- What it is for: the middle and hind legs of a toy ant, four in all. They are for looks only and must never touch the table, since the ant creeps on pegs under its body.
- Datum: table under the tail; y forward, z up, mm.
- Held by: a key on the lower shell, 2.6 long (along y) and 1.2 wide, 1.4 high from z = 15, centred at y 43.5.
- Shut in by: the upper shell, with its ceiling at z 16.5 as far forward as y 41.8. Arches 1.4 wide let the legs out at z 15.7, near x ±2.4, y 41.7 and x ±1.7, y 39.
- Another hub starts at y 46.8. Its gate faces this one, and its clipped stub stands up to 0.5 back from there.
- The abdomen beside the hind legs is 22.2 wide.
- Room: x ±50, y from -10, z up to 30.
- Treatment: squeezed in a pack, poked, dropped, warmed to 55 °C.
- Quantity: 300,000 a year.

Thin legs that get squeezed and dropped should bend, not snap, so they are black LDPE. All four grow from one hub and come out of one injection mould.

The hub is a drop-shaped plate 1.4 mm high, narrow toward the tail where the body narrows. Its slot is 0.1 mm smaller than the key, so it stays put until the upper shell closes over it. An edge gate on its front fills each leg from root to foot; the hub ends at y 45.7, which leaves 1.1 mm to the next one. Two clipped stubs share that gap, so this one must be clipped to 0.5 mm or less; with 0.5 for the other, 0.1 stays free.

The legs are 1.2 mm thick at the root to pass the arches, up to 1.9 at the thigh and 0.8 at the foot. They rise over a knee and come down outside the abdomen. The middle feet hang 3.3 mm above the table and the hind feet 1.5. I estimate 0.3 mm of sag at the hind feet; warm legs need a test.

The model, in FreeCAD:

```python
"""Leg cluster."""

import math
import FreeCAD as App
import Part
from FreeCAD import Vector

SEAM = 15  # one level seam runs through head, thorax, waist and abdomen
LEAD_IN = 0.3
HUB_HEIGHT = 1.4
REAR_HUB = [(40.7, 0.8), (44.2, 1.5)]  # y and radius of its ends
KEY_LENGTH, KEY_W, KEY_TIGHT = 2.6, 1.2, 0.1
REAR_KEY = (43.5, 90)
ROOT_Z = SEAM + HUB_HEIGHT / 2
ROOT_D = 1.2
FOOT_D = 0.8  # the least that polyethylene fills
MIDDLE_LEG = [
    (0.4, 43.5, ROOT_Z, ROOT_D), (1.4, 42.6, ROOT_Z, ROOT_D), (2.4, 41.7, ROOT_Z, ROOT_D),  # root
    (6.3, 38.4, 16.1, 1.4), (12.8, 34.9, 18.4, 1.8), (16.8, 32.7, 20.9, 1.6),  # thigh
    (18.6, 31.5, 21.6, 1.5), (20, 30.5, 20.3, 1.5), (24.8, 27.1, 14.3, 1.6), (29.7, 21.9, 7.2, 1.2),  # knee and shin
    (30.7, 21.3, 6.4, FOOT_D), (32.2, 20.4, 5.4, FOOT_D), (34.5, 18.7, 3.7, FOOT_D),  # foot
]
HIND_LEG = [
    (0.1, 40.6, ROOT_Z, ROOT_D), (0.9, 39.8, ROOT_Z, ROOT_D), (1.7, 39, ROOT_Z, ROOT_D),  # root
    (5.5, 35.1, 15.9, 1.4), (12.2, 30.5, 18.5, 1.9), (16.8, 26.9, 20.7, 1.7),  # thigh
    (18.4, 24.9, 21, 1.6), (18.6, 22.7, 19.7, 1.6), (18, 17.2, 16.1, 1.7), (17, 10.6, 11, 1.2),  # knee and shin
    (16.8, 8.5, 9.4, FOOT_D), (16.9, 2.6, 4.9, FOOT_D), (18, -4.2, 1.9, FOOT_D),  # foot
]
LEG_OVAL = 0.8  # width over depth


def between(rows, at):
    """The row at `at`, on straight lines between rows that are sorted by their first value."""
    k = next((i for i in range(1, len(rows)) if rows[i][0] > at), len(rows) - 1)
    share = (at - rows[k - 1][0]) / (rows[k][0] - rows[k - 1][0])
    return [a + (b - a) * share for a, b in zip(rows[k - 1], rows[k])]


def loop(points):
    """A smooth closed curve."""
    curve = Part.BSplineCurve()
    curve.interpolate(Points=points, PeriodicFlag=True, Parameters=[float(k) for k in range(len(points) + 1)])
    return Part.Wire([curve.toShape()])


def limb_path(stations):
    curve = Part.BSplineCurve()
    curve.interpolate([Vector(*s[:3]) for s in stations])
    return curve


def limb(stations, ovalness, step=1.0):
    """A slender tapering limb: oval sections, square to a curve through its stations."""
    path = limb_path(stations)
    edge = path.toShape()
    run = [0]
    for a, b in zip(stations, stations[1:]):
        run.append(run[-1] + math.dist(a[:3], b[:3]))
    sizes = [(r / run[-1], s[3]) for r, s in zip(run, stations)]
    length = path.length()
    count, sections = round(length / step), []
    for t in (k / count for k in range(count + 1)):
        u = path.parameterAtDistance(length * t, path.FirstParameter)
        depth, centre, way = between(sizes, t)[1], path.value(u), edge.tangentAt(u)
        across = way.cross(Vector(0, 0, 1)).normalize() * (max(depth * ovalness, min(depth, FOOT_D)) / 2)
        up = across.cross(way).normalize() * (depth / 2)
        sections.append(loop([centre + up * math.cos(a) + across * math.sin(a) for a in (k * math.tau / 8 for k in range(8))]))
    return Part.makeLoft(sections, True, False, False, 8)


def drop_plan(ends):
    """Two circles of (y, radius), joined by their tangents."""
    (y0, r0), (y1, r1) = ends
    lean = math.asin((r0 - r1) / (y1 - y0))
    a, b = [Vector(r * math.cos(lean), y + r * math.sin(lean), 0) for y, r in ends]
    c, d = Vector(-b.x, b.y, 0), Vector(-a.x, a.y, 0)
    return Part.Face(Part.Wire([
        Part.LineSegment(a, b).toShape(),
        Part.Arc(b, Vector(0, y1 + r1, 0), c).toShape(),
        Part.LineSegment(c, d).toShape(),
        Part.Arc(d, Vector(0, y0 - r0, 0), a).toShape(),
    ]))


def key_plan(key, grow=0.0):
    y, turn = key
    r = KEY_W / 2 + grow
    end = KEY_LENGTH / 2 + grow
    x = end - r
    plan = Part.Face(Part.Wire([
        Part.LineSegment(Vector(-x, -r, 0), Vector(x, -r, 0)).toShape(),
        Part.Arc(Vector(x, -r, 0), Vector(end, 0, 0), Vector(x, r, 0)).toShape(),
        Part.LineSegment(Vector(x, r, 0), Vector(-x, r, 0)).toShape(),
        Part.Arc(Vector(-x, r, 0), Vector(-end, 0, 0), Vector(-x, -r, 0)).toShape(),
    ]))
    plan.Placement = App.Placement(Vector(0, y, 0), App.Rotation(Vector(0, 0, 1), turn))
    return plan


plan = drop_plan(REAR_HUB)
key = REAR_KEY
right_legs = [MIDDLE_LEG, HIND_LEG]

legs = [limb(stations, LEG_OVAL) for stations in right_legs]
slot = key_plan(key, -KEY_TIGHT / 2).translated(Vector(0, 0, SEAM))

part = plan.translated(Vector(0, 0, SEAM)).extrude(Vector(0, 0, HUB_HEIGHT))
for leg in legs:
    part = part.fuse(leg)
    part = part.fuse(leg.mirror(Vector(0, 0, 0), Vector(1, 0, 0)))
part = part.removeSplitter()
part = part.cut(slot.extrude(Vector(0, 0, HUB_HEIGHT))).removeSplitter()

# lead-in around the lower mouth of the key slot
mouth = [
    e for e in part.Edges
    if abs(e.CenterOfMass.z - SEAM) < 0.001
    and abs(e.CenterOfMass.x) < KEY_W / 2
    and abs(e.CenterOfMass.y - key[0]) < KEY_LENGTH / 2
]
result = part.makeChamfer(LEAD_IN / 2, mouth)
Part.show(result)
```
